Every tool that a robot carries is bolted to this part, which turns with the output of the last reducer.

Datum: the reducer's output face; z toward the tool; mm.

- Output: 83.92 diameter, six M8 threads on a circle of 44 from 30°, a 6 mm dowel hole on it at 0°. The fixed case begins at z −6.
- Tool side: ISO 9409-1-100-6-M8, face at z 25, dowel hole at 0°.
- For zeroing, a pointed gauge pin drops into the rim at 180°, z 10; it needs a vee 2 deep along z.
- Tools: up to 50 kg, centred 150 ahead of the face, and changed often.
- Torque: 300 N m peak.
- Coolant mist and chips.

Quantity: 1,200 a year.

The standard fixes the tool side: 125 mm outside, a 63 mm recess 6 deep, six M8 threads on 100 and an 8 mm dowel hole. What is left is the joint to the reducer and the metal between.

A rim 4 mm deep fits round the output and centres the flange, and still clears the case by 2 mm. Six M8 screws of grade 12.9, at some 25 kN each, hold 6 × 25,000 × 0.12 × 0.022 = 396 N m by friction, above the 300 N m peak. A dowel sets the angle. The heads sink into 15 mm counterbores below the recess, out of the tool's way, on 10 mm of metal. A 22 mm hole goes through the middle.

Frequent tool changes wear threads and recess, so the flange is 42CrMo4, tempered to 30 HRC. It is round and turned from bar; holes and vee notch follow.

The model, in CadQuery:

```python
"""Tool flange."""

import cadquery as cq

HAND = 185
LEAD_IN = 0.5
RECESS = 4
PIN = (6, 12)  # the dowel that clocks a joint; beside a pilot or a round dowel it is flatted, so that their distance may stray
M8_PITCH, M8_CORE, M8_CLEAR = 1.25, 6.8, 9
CARRIER_D, CARRIER_PCD, CARRIER_SCREWS = 84, 44, 6
NOTCH_DEPTH = 2
A6_X = 160
TOOL_FLANGE = (125, 100, 63, 6)  # ISO 9409-1-100-6-M8: outside, screw circle, H7 recess, its depth
TOOL_FLANGE_T = HAND - A6_X

r, seat, recess, top, c = TOOL_FLANGE[0] / 2, CARRIER_D / 2, TOOL_FLANGE[2] / 2, TOOL_FLANGE_T, LEAD_IN
floor = top - TOOL_FLANGE[3]

flange_face = cq.Workplane("XY", origin=(0, 0, top))
recess_floor = cq.Workplane("XY", origin=(0, 0, floor))
carrier_face = cq.Workplane(cq.Plane(origin=(0, 0, 0), xDir=(1, 0, 0), normal=(0, 0, -1)))

flange = (
    cq.Workplane("XZ")
    .polyline([
        (r - 1, -RECESS), (r, 1 - RECESS), (r, top - 1), (r - 1, top),
        (recess + c, top), (recess, top - c), (recess, floor), (11, floor),
        (11, 0), (seat, 0), (seat, c - RECESS), (seat + c, -RECESS),
    ])
    .close()
    .revolve(360, (0, 0), (0, 1))
)

# carrier screws and their counterbores
flange = (
    flange.copyWorkplane(recess_floor)
    .polarArray(CARRIER_PCD / 2, 180 / CARRIER_SCREWS, 360, CARRIER_SCREWS)
    .cboreHole(M8_CLEAR, 15, 9)
)

# tool screws: the thread, then the rest of the core hole
flange = (
    flange.copyWorkplane(flange_face)
    .polarArray(TOOL_FLANGE[1] / 2, 30, 360, 6)
    .cboreHole(M8_CORE, 8, 12 + 2 * M8_PITCH, 12 + 5 * M8_PITCH)
)

# dowel
flange = (
    flange.copyWorkplane(flange_face)
    .pushPoints([(TOOL_FLANGE[1] / 2, 0)])
    .cboreHole(8 - 0.2, 8, 8, 10)
)

# carrier pin
pin_depth = PIN[1] / 2 + 1
flange = (
    flange.copyWorkplane(carrier_face)
    .pushPoints([(CARRIER_PCD / 2, 0)])
    .cboreHole(PIN[0] - 0.2, PIN[0], pin_depth, pin_depth + 2)
)

# A6 notch: a vee of 90 degrees that runs out
h = NOTCH_DEPTH + 0.1
notch = (
    cq.Workplane("XY", origin=(-r + NOTCH_DEPTH, 0, -6))
    .polyline([(0, 0), (-h, h), (-h, -h)])
    .close()
    .extrude(32)
)

result = flange.cut(notch)
```
